- Travelling nut that closes one finger of a robot hand. It turns a screw's rotation into the push of a rod.
- Datum: the axis of a steel M4 x 0.7 lead screw, which runs right through and on past the nut, except in the last 2 mm of the stroke: at its end the screw stops 2 mm below the top of the threaded body.
- The rod is 3 thick and its end 5.6 wide. It swings on a 2 mm pin, 7 mm beside the screw's axis, and the pin must stay in the nut. With the finger open the rod leans 9 degrees away from the screw, and with the finger shut and its tip curled 54 degrees across it.
- The nut slides in a nylon channel that stops it from turning: 8.4 wide, and from 4.2 mm on one side of the axis to 10.2 on the rod's side. At the end of the stroke the lowest 12 mm of the nut are still inside on the rod's side, and 8 on the other.
- Push: about 210 N over a stroke of 24 mm: 17 to shut the finger, and 7 more to curl its tip.
- No regular greasing. A year's hands take 9.

The rod pushes 7 mm beside the screw, so the nut wants to tilt with 210 x 7 = 1,470 Nmm. The cure is length. The side under the rod is 21.5 mm long, so the channel's walls take about 68 N from this tilt while all of it is inside, and more where the nut runs out at the top.

The leaning rod also thrusts the pin sideways, at 54 degrees with 210 x tan 54 = 290 N. The pin then stands 18.5 mm above the nut's foot, and only 12 mm of the nut are in the channel. Without friction, the top of the wall on the rod's side takes (1,470 + 290 x 18.5) / 12 = 570 N, and the opposite wall 280 N. So the length deals with the tilt, but not with this thrust, which the nylon wall itself must bear.

Friction lowers these loads, but it also costs push, and this is the nut's weak spot. At 0.2 for brass on dry nylon, the two walls together press with 4.8 times the push that reaches the rod. At the end of the stroke only 210 / (1 + 0.2 x 4.8) = 107 N of the screw's 210 N then get through, so the tip's curl grows weaker toward its end.

The nut is milled from C360 brass, which runs on a steel screw with little grease. It is 14 x 8 mm across, with 0.2 of play in the channel on every side. The body carries 10.5 mm of M4 thread, some fifteen turns, of which twelve are still on the screw at the end of the stroke.

Above the body only the rod's side goes on, as two ears 2.4 mm thick with a 3.2 mm slot between them for the rod. They begin 4 mm from the axis and so clear the screw by 2 mm. The pin hole is reamed 0.02 tight to hold the pin, which presses on the ears with up to about 37 MPa, as without friction the rod carries 210 / cos 54 = 357 N at its steepest lean.

CAD program (build123d, mm):

```python
"""Finger nut. z runs up along the screw, whose axis lies at x = 8; the rod's pin is at x = 15, z = 0."""

from typing import NamedTuple
from build123d import *

ROD_T = 3
LEAD_X = 8
NUT_PIN_X = 15
FINGER_NUT = (4, 18, -18.5, -8, 3, 8)
PITCH = {2: 0.4, 2.5: 0.45, 3: 0.5, 4: 0.7, 5: 0.8, 6: 1, 6.35: 1.27, 8: 1.25, 12: 1, 22: 1, 24: 0.5, 28: 0.5}  # fine from M12 on
CORE = {2: 1.6, 2.5: 2.05, 3: 2.5, 4: 3.3, 5: 4.2, 6: 5, 6.35: 5.1, 8: 6.8, 12: 11}
PRESS = 0.02
Y = Vector(0, 1, 0)
Z = Vector(0, 0, 1)
CUT = Mode.SUBTRACT


def facing(at, z_dir, x_dir=None):
    return Location(Plane(origin=at, x_dir=x_dir, z_dir=z_dir))


def block(x0, x1, y0, y1, z0, z1, mode=Mode.ADD):
    with Locations(((x0 + x1) / 2, (y0 + y1) / 2, (z0 + z1) / 2)):
        Box(abs(x1 - x0), abs(y1 - y0), abs(z1 - z0), mode=mode)


def outline(points, plane=Plane.XY):
    """A face in that plane; a corner with a third number is rounded by so much."""
    with BuildSketch() as sketch:
        with BuildLine():
            Polyline(*[p[:2] for p in points], close=True)
        make_face()
        for p in points:
            if len(p) == 3:
                fillet(sketch.vertices().sort_by_distance((*p[:2], 0))[0], p[2])
    return sketch.face().moved(Location(plane))


def prism(points, plane, start, end, mode=Mode.ADD):
    extrude(outline(points, plane.offset(start)), end - start, dir=plane.z_dir, mode=mode)


class Bore(NamedTuple):
    at: tuple
    along: Vector
    d: float
    depth: float
    thread: bool = False
    blind: bool = False
    sink: float = 0

    @property
    def drilled(self):
        """How deep the tap drill's full diameter goes."""
        return round(self.depth + 1.6 * PITCH[self.d], 1)


def tapped(at, along, size, depth, blind=True):
    return Bore(tuple(at), along, size, depth, True, blind)


def drill(bores):
    """Cuts plain, countersunk and tapped holes; a blind one ends in the drill's point."""
    tools = []
    for b in bores:
        r = b.d / 2
        mouth = [(0, 0.5), (b.sink / 2, 0.5), (b.sink / 2, 0), (r, r - b.sink / 2)] if b.sink else [(0, 0), (r, 0)]
        end = [(0, -b.depth - 0.3 * b.d * b.blind)]
        if b.blind and b.thread:
            end = [(CORE[b.d] / 2, -b.depth), (CORE[b.d] / 2, -b.drilled), (0, -b.drilled - 0.3 * CORE[b.d])]
        section = Face(Wire.make_polygon([(x, 0, z) for x, z in mouth + [(r, -b.depth)] + end]))
        tools.append(Solid.revolve(section, 360, Axis.Z).moved(facing(b.at, -b.along)))
    add(tools, mode=CUT)


ROD_PIN_D = 2


def pin_hole(x, z, d, width=30):
    return Bore((x, -width / 2, z), Y, d, width)


NUT_EAR_X, NUT_SLOT = 12, ROD_T + 0.2
NUT_SIDE = [(FINGER_NUT[0], FINGER_NUT[2]), (FINGER_NUT[1], FINGER_NUT[2]), (FINGER_NUT[1], FINGER_NUT[4]), (NUT_EAR_X, FINGER_NUT[4]), (NUT_EAR_X, FINGER_NUT[3]), (FINGER_NUT[0], FINGER_NUT[3])]
FINGER_NUT_BORES = [tapped((LEAD_X, 0, FINGER_NUT[3]), -Z, 4, FINGER_NUT[3] - FINGER_NUT[2], False), pin_hole(NUT_PIN_X, 0, ROD_PIN_D - PRESS, FINGER_NUT[5])]

with BuildPart() as part:
    prism(NUT_SIDE, Plane.XZ, -FINGER_NUT[5] / 2, FINGER_NUT[5] / 2)
    block(NUT_EAR_X, FINGER_NUT[1], -NUT_SLOT / 2, NUT_SLOT / 2, FINGER_NUT[3], FINGER_NUT[4], CUT)
    drill(FINGER_NUT_BORES)

result = part.part
```
